- Removable right side of a robot's shoulder; carries one end of the upper arm. 1,000 a year.
- Datum: stand axis at table level, x forward, y left.
- Column: joint plane y = -55; M5 threads at (x, z) = (72, 254), (-72, 252), (38, 284), (-62, 304); 6 mm pins at (48, 254), (-72, 278).
- Arm bearing: 114.3 outside, 6.35 wide, from y = -55.5, axis at (25, 400). Its ring must slide.
- Cap: 96 across, on y = -90, same axis, three M3 on 84: in front of, behind and below the axis.
- Zero plug: 6 mm, at (-37, 445), facing the arm.
- Cables enter at x -48 to 20, z 248 to 298, and loop inside.
- Stand's top: z = 232. Outside limit: y = -120.
- The arm can overrun backward by 3 degrees.
- Bearing load: up to 3 kN, any direction.
- The boring head ends at 100 mm.

A cable loop has to swing inside this side of the shoulder, so I make it a hollow shell: A356, sand cast with the joint face down and delivered in T6. The outer wall is about 5.5 mm, and the joint flange about 9 mm.

The bearing seat is H7, so the outer ring can slide, with 0.2 mm of room behind it. At 114.3 mm it is too large for the boring head and is finish-milled and gauged.

A 3 kN push at the bearing acts 134 mm above the pins, which stand 122 mm apart. The worse pin sees up to about 4.1 kN, or 145 MPa in shear, before the screws' friction helps. The pin holes are reamed through cheek and column together, so the two stay a pair.

The inner rear edge carries a bevel at 45 degrees, which keeps the overrunning arm clear. The foot ends at z = 233, 1 mm above the stand.

The model, in CadQuery:

```python
"""Column cheek."""

import math
import cadquery as cq

SHOULDER_X, SHOULDER_Z = 25, 400


def polar(r, angle, x=0, y=0):
    return (x + r * math.cos(math.radians(angle)), y + r * math.sin(math.radians(angle)))


def round_row(z, r, mid=0):
    return (z, r, mid - r, mid + r, r * (1 - math.sin(math.pi / 8)), 22.5, 22.5)


FLOAT = 0.2  # room behind the ring of a support bearing that slides: the reducer's bearing locates the joint
GAP, DRAFT, STOCK = 1, 1.2, 2  # between links; of castings, in degrees; for machining
CLEARANCE = {2.5: 2.9, 3: 3.4, 4: 4.5, 5: 5.5, 6: 6.6, 10: 11}
BEARING_2 = (101.6, 114.3, 6.35)
BASE_H = 232
COLUMN_R, COLUMN_Z = 105, BASE_H + GAP
HUB_R = 62
CHEEK_Y = 55
CHEEK_FLANGE = 10
COLUMN_ROWS = (round_row(COLUMN_Z - 8, COLUMN_R), round_row(255, COLUMN_R), (330, 104, -104, 116, 54, 23, 20), (395, 103, -82, 130, 36, 24, 14), (432, 99, -80, 130, 35, 24, 14), (470, 86, -80, 130, 35, 24, 14))
SCOOP_R, COLUMN_EDGE = 63, 7
SADDLE_Z = 317
CHEEK_SCREWS, CHEEK_PINS = [(72, 254), (-72, 252), (38, 284), (-62, 304)], [(48, 254), (-72, 278)]
WINDOW = (-48, 20, 248, 298)  # cable way into the cheek
CAP_D, CAP_Y, CAP_SCREWS = 96, 90, [polar(42, a) for a in (0, 180, 270)]
CAP_BORE, CAP_RING_T, CAP_BEVEL = 74, 5, 2  # the opening under the right cap, bevelled toward the cable
BEVEL_X, BEVEL_LEAN, BEVEL_L, BEVEL_W = -77, 30, 38, 12  # the inner rear edge is bevelled, and so stays clear of the arm when it overruns backward
BEARING_2_Y = CHEEK_Y + 0.5
NOTCH_D = 6
NOTCH_L = 5
NOTCH_X, NOTCH_Z = SHOULDER_X - 62, SHOULDER_Z + 45


def right(y, x=0, z=0):
    """Lies at -y and looks that way; its y is the link's z."""
    return cq.Workplane("XZ", origin=(x, -y, z))


def block(x0, x1, y0, y1, z0, z1):
    return cq.Workplane("XY").box(x1 - x0, y1 - y0, z1 - z0, centered=False).translate((x0, y0, z0))


def spun(x, z, profile):
    """A body of revolution about an axis along y, from points (diameter, distance to the right of the middle)."""
    points = [(d / 2, -y) for d, y in profile]
    return cq.Workplane("XY", origin=(x, 0, z)).polyline(points).close().revolve(360, (0, 0, 0), (0, 1, 0))


def section(z, w, x0, x1, corner, side, crown):
    """The column's outline at height z: four crowned sides and four corners, each tangent to the next."""
    mid, h = (x0 + x1) / 2, (x1 - x0) / 2
    ts, tt = math.tan(math.radians(side)), math.tan(math.radians(crown))
    a = (w - (h - corner) * ts / 2, h - corner)
    b = (w - corner, h - (w - corner) * tt / 2)
    rise = (b[1] - a[1] - (a[0] - b[0]) * tt) / (1 - ts * tt)
    knee = (a[0] - rise * ts, a[1] + rise)
    half = [(a[0], -a[1]), (2 * w - a[0], 0), a, knee, b, (0, 2 * h - b[1]), (-b[0], b[1]), (-knee[0], knee[1])]
    ring = [cq.Vector(mid + s * x, -s * y, z) for s in (1, -1) for y, x in half]
    return cq.Wire.assembleEdges([cq.Edge.makeBezier([ring[k], ring[k + 1], ring[(k + 2) % 16]]) for k in range(0, 16, 2)])


def even(rows, step):
    """Rows at even steps, on curves that pass through the given ones and never overshoot them."""
    steps = [math.hypot(b[0] - a[0], max(abs(v - u) for u, v in zip(a[1:4], b[1:4]))) for a, b in zip(rows, rows[1:])]
    rates = [[(v - u) / h for u, v in zip(a, b)] for a, b, h in zip(rows, rows[1:], steps)]
    slopes = [rates[0], *([2 * p * q / (p + q) if p * q > 0 else 0 for p, q in zip(a, b)] for a, b in zip(rates, rates[1:])), rates[-1]]
    out, count = [], round(sum(steps) / step)
    for i in range(count + 1):
        s, k = i * sum(steps) / count, 0
        while k < len(steps) - 1 and s > steps[k]:
            s, k = s - steps[k], k + 1
        t, h = s / steps[k], steps[k]
        out.append([(1 + 2 * t) * (1 - t) ** 2 * a + t * (1 - t) ** 2 * h * p + t * t * (3 - 2 * t) * b + t * t * (t - 1) * h * q for a, b, p, q in zip(rows[k], rows[k + 1], slopes[k], slopes[k + 1])])
    return out


def body(rows, wall=0, step=12):
    """A smooth upright solid through the rows; with wall, the room inside it."""
    rows = even(rows, step)
    near = [(rows[max(k - 1, 0)], rows[min(k + 1, len(rows) - 1)]) for k in range(len(rows))]
    thick = [[wall * math.hypot(1, (b[i] - a[i]) / (b[0] - a[0])) for i in (1, 2, 3)] for a, b in near]
    rows = [(r[0], r[1] - t[0], r[2] + t[1], r[3] - t[2], r[4] - 0.62 * wall, r[5], r[6]) for r, t in zip(rows, thick)]
    return cq.Workplane(obj=cq.Solid.makeLoft([section(*r) for r in rows]))


def column_side_view(inset, y=0):
    centre = (SHOULDER_X, SHOULDER_Z)
    barrel_r, scoop_r, heel_r = HUB_R + 1 - inset, SCOOP_R + inset, 90 + inset
    barrel = [polar(barrel_r, a, *centre) for a in (155, 60, -42)]
    scoop_centre = polar(HUB_R + 1 + SCOOP_R, -42, *centre)
    scoop = [polar(scoop_r, a, *scoop_centre) for a in (194, 250)]
    lip = polar(40, -20, *scoop[1])
    back = polar(105, 245, *barrel[0])
    heel_centre = polar(heel_r, 155, *back)
    heel_end = -math.degrees(math.acos((polar(90, 293)[0] + inset) / heel_r))  # where the heel meets the upright rear line
    heel = [polar(heel_r, a, *heel_centre) for a in (heel_end, (heel_end - 25) / 2)]
    return (
        right(y)
        .moveTo(*barrel[0])
        .threePointArc(barrel[1], barrel[2])
        .threePointArc(scoop[0], scoop[1])
        .lineTo(*lip)
        .lineTo(lip[0], 200)
        .lineTo(heel[0][0], 200)
        .lineTo(*heel[0])
        .threePointArc(heel[1], back)
        .close()
    )


def column_skin(wall=0):
    """Round at the foot, squarer at the shoulder, and scooped out under the barrel."""
    reach = COLUMN_R + 5
    views = [column_side_view(wall), column_side_view(wall + reach * math.tan(math.radians(DRAFT)), reach)]
    sides = cq.Workplane(obj=cq.Solid.makeLoft([v.val() for v in views], True)).mirror("XZ", union=True)
    skin = body(COLUMN_ROWS, wall).intersect(sides)
    if wall:
        return skin
    flanks = [e for f in skin.faces("%BSPLINE").vals() for e in f.Edges()]
    rim = [e for e in skin.edges().vals() if e.Center().z > COLUMN_Z and sum(e.isSame(k) for k in flanks) == 1]
    return skin.newObject(rim).fillet(COLUMN_EDGE)


def cheek_bevel():
    """The wedge that the cheek lacks at its inner rear edge, from z = 317 up."""
    toe = STOCK + 1
    foot = [cq.Vector(BEVEL_X + x, -CHEEK_Y - y, SADDLE_Z) for x, y in ((toe, -toe), (-BEVEL_W, -toe), (-BEVEL_W, BEVEL_W))]
    rise, run = polar(BEVEL_L, BEVEL_LEAN)
    face = cq.Face.makeFromWires(cq.Wire.makePolygon(foot, close=True))
    return cq.Workplane(obj=cq.Solid.extrudeLinear(face, cq.Vector(run, 0, rise)))


# carries the zeroing notch of axis 2
ear_x, ear_z = NOTCH_X - SHOULDER_X, NOTCH_Z - SHOULDER_Z
ear = (
    right(CHEEK_Y - STOCK, SHOULDER_X + ear_x / 2, SHOULDER_Z + ear_z / 2)
    .slot2D(math.hypot(ear_x, ear_z) + 14, 14, math.degrees(math.atan2(ear_z, ear_x)))
    .extrude(13, taper=DRAFT)
)
outer = column_skin().union(ear).intersect(block(-150, 150, -150, -CHEEK_Y, COLUMN_Z, 500))

inner = CHEEK_Y + 9
room = (
    column_skin(5.5)
    .intersect(block(-150, 150, -150, -inner, COLUMN_Z + 7, 500))
    .cut(right(CAP_Y - CAP_RING_T, SHOULDER_X, SHOULDER_Z).circle((CAP_D + 8) / 2).extrude(120 - CAP_Y + CAP_RING_T))
    .cut(right(50).pushPoints(CHEEK_SCREWS).circle(19 / 2).extrude(70))
    .union(spun(SHOULDER_X, SHOULDER_Z, [
        (0, 45), (BEARING_2[1] - 6, 45), (BEARING_2[1] - 6, inner + 2), (CAP_BORE - 2 * STOCK, inner + 2),
        (CAP_BORE - 2 * STOCK, CAP_Y + STOCK), (CAP_D + 1.5, CAP_Y + STOCK), (CAP_D + 2.3, 110), (0, 110)]))
    .union(block(WINDOW[0], WINDOW[1], -inner - 2, -45, WINDOW[2], WINDOW[3] + 14).edges("|Y").fillet(10))
    .union(cheek_bevel())
)

# seat of the support bearing
seat_y = BEARING_2_Y + BEARING_2[2] + FLOAT
bearing_seat = spun(SHOULDER_X, SHOULDER_Z, [
    (0, seat_y), (BEARING_2[1], seat_y), (BEARING_2[1], CHEEK_Y + 0.4), (BEARING_2[1] + 0.8, CHEEK_Y), (0, CHEEK_Y)])

# opening and seat of the cap
ring_y = CAP_Y - CAP_RING_T
cap_opening = spun(SHOULDER_X, SHOULDER_Z, [
    (0, CAP_Y + STOCK + 1), (CAP_BORE, CAP_Y + STOCK + 1), (CAP_BORE, ring_y + CAP_BEVEL),
    (CAP_BORE + 2 * CAP_BEVEL, ring_y), (0, ring_y)])
cap_seat = right(CAP_Y, SHOULDER_X, SHOULDER_Z).circle((CAP_D + 1) / 2).extrude(16)
cap_threads = right(ring_y, SHOULDER_X, SHOULDER_Z).pushPoints(CAP_SCREWS).circle(3 / 2).extrude(CAP_RING_T)

notch = spun(NOTCH_X, NOTCH_Z, [
    (0, CHEEK_Y + NOTCH_L + 1 + 0.18 * (NOTCH_D - 0.2)), (NOTCH_D - 0.2, CHEEK_Y + NOTCH_L + 1),
    (NOTCH_D - 0.2, CHEEK_Y + NOTCH_L), (NOTCH_D, CHEEK_Y + NOTCH_L), (NOTCH_D, CHEEK_Y), (0, CHEEK_Y)])

cheek = (
    outer.cut(room)
    .cut(bearing_seat)
    .cut(cap_opening)
    .cut(right(CHEEK_Y).pushPoints(CHEEK_SCREWS).circle(CLEARANCE[5] / 2).extrude(CHEEK_FLANGE))
    .cut(right(CHEEK_Y).pushPoints(CHEEK_PINS).circle(6 / 2).extrude(9))
    .cut(notch)
    .cut(cap_seat)
    .cut(cap_threads)
)
for x, z in CHEEK_SCREWS:
    reach = math.sqrt(COLUMN_R ** 2 - (abs(x) - 12) ** 2) - CHEEK_Y - CHEEK_FLANGE
    cheek = cheek.cut(right(CHEEK_Y + CHEEK_FLANGE, x, z).circle(10 / 2).extrude(reach))

result = cheek
```
